Cartons are lifted by their tops, which are seldom flat: tape, flaps and dents are normal. Between the gripper's suction plate and the carton we need a soft pad that seals on such a surface.

The plate is 300 × 160 mm. From its centre, 36 valves are spread in nine columns 30 mm apart and four rows 36 mm apart. Each valve draws through its own small opening, flush with the plate, at 60 kPa below atmosphere, and shuts if it finds only air. Neighbouring valves must therefore not share air.

The heaviest carton weighs 20 kg and the smallest is 200 mm square, gripped at its middle. Even then the pad must hold three times the weight. It wears, and will be replaced in service. One per gripper, 200 grippers a year.

Each valve gets a window of its own, so a leak at one flap costs one cell and not the whole grip. The pad is cut from foam sheet, which has to be closed-cell so that air does not creep from window to window. It is glued to the plate.

The windows are 24 × 30 mm with 6 mm corners. In the valves' grid this leaves ribs of 6 mm both ways. One cell has 689 mm² and pulls 41 N at 60 kPa. A 200 mm carton covers five columns and four rows, so 20 cells hold 827 N. Three times the weight is 589 N.

That pull presses the ribs on the carton at about 0.1 MPa, so the foam must recover from that load thousands of times. This is to be tested.

The pad is 20 mm thick, to follow tape and dents. It fills the whole plate, with a margin of 18 mm at the ends and 11 mm along the sides.

CAD program (build123d, mm):

```python
"""Suction foam."""

from math import radians, sin, tan
from build123d import *

GRIP_L = 300
GRIP_W = 160
GRIP_FOAM = 20
CELL = (24, 30, 6)
CELL_PITCH = (30, 36)
CELLS = (9, 4)


def corners(w, h, x=0, y=0):
    return [(x + i * w / 2, y + k * h / 2) for i, k in ((-1, -1), (1, -1), (1, 1), (-1, 1))]


def rod(d, start, end, plane=Plane.XY):
    return Solid.make_cylinder(d / 2, abs(end - start), plane.offset(min(start, end)))


def cutters(holes):
    """What drills, taps and countersinks take out; threads are plain, at the major diameter."""
    solids = []
    for h in holes:
        mouth = Plane(h.at, z_dir=h.along)
        if h.sink:
            solids.append(spun([(0, 0), (h.sink / 2, 0), (h.d / 2, (h.sink - h.d) / 2), (h.d / 2, h.depth), (0, h.depth)], mouth))
        else:
            solids.append(rod(h.d, 0, h.thread or h.depth, mouth))
        if 0 < h.thread < h.depth:
            solids.append(rod(h.core, h.thread, h.depth, mouth))
    return solids


def bends(points, closed=True):
    """Start, middle and end of the arc at each corner (point, radius); a corner without a radius gives one point."""
    out = []
    for k, (p, r) in enumerate(points):
        if not r or not closed and k in (0, len(points) - 1):
            out.append([p])
            continue
        a, b = (points[k - 1][0] - p).normalized(), (points[(k + 1) % len(points)][0] - p).normalized()
        half = radians(a.get_angle(b)) / 2
        out.append([p + a * (r / tan(half)), p + (a + b).normalized() * (r / sin(half) - r), p + b * (r / tan(half))])
    return out


def outline(points):
    """A face through corners (x, y) or (x, y, radius)."""
    if sum(p[0] * q[1] - q[0] * p[1] for p, q in zip(points, points[1:] + points[:1])) < 0:
        points = points[::-1]
    arcs, edges = bends([(Vector(p[0], p[1]), p[2] if len(p) > 2 else 0) for p in points]), []
    for arc, following in zip(arcs, arcs[1:] + arcs[:1]):
        if len(arc) == 3:
            edges.append(Edge.make_three_point_arc(*arc))
        if (following[0] - arc[-1]).length > 1e-6:
            edges.append(Edge.make_line(arc[-1], following[0]))
    return Face(Wire(edges))


def spun(points, plane=Plane.XY):
    """A solid of revolution about the plane's z, from corners (radius, z) or (radius, z, corner radius)."""
    return Solid.revolve(Plane.XZ * outline(points), 360, Axis.Z).moved(plane.location)


def oblong(w, h, r=0, x=0, y=0):
    return [(*p, r) for p in corners(w, h, x, y)]


SUCTION = [tuple(spot.position)[:2] for spot in GridLocations(*CELL_PITCH, *CELLS)]
points = oblong(GRIP_L, GRIP_W, 4)
t = GRIP_FOAM
rounds = ()
holes = ()
windows = [oblong(*CELL, x, y) for x, y in SUCTION]

with BuildPart() as piece:
    with BuildSketch():
        add(outline(points))
        for x, y, d in rounds:
            with Locations((x, y)):
                Circle(d / 2, mode=Mode.SUBTRACT)
        for window in windows:
            add(outline(window), mode=Mode.SUBTRACT)
    extrude(amount=t)
    if holes:
        add(cutters(holes), mode=Mode.SUBTRACT)

result = piece.part
```
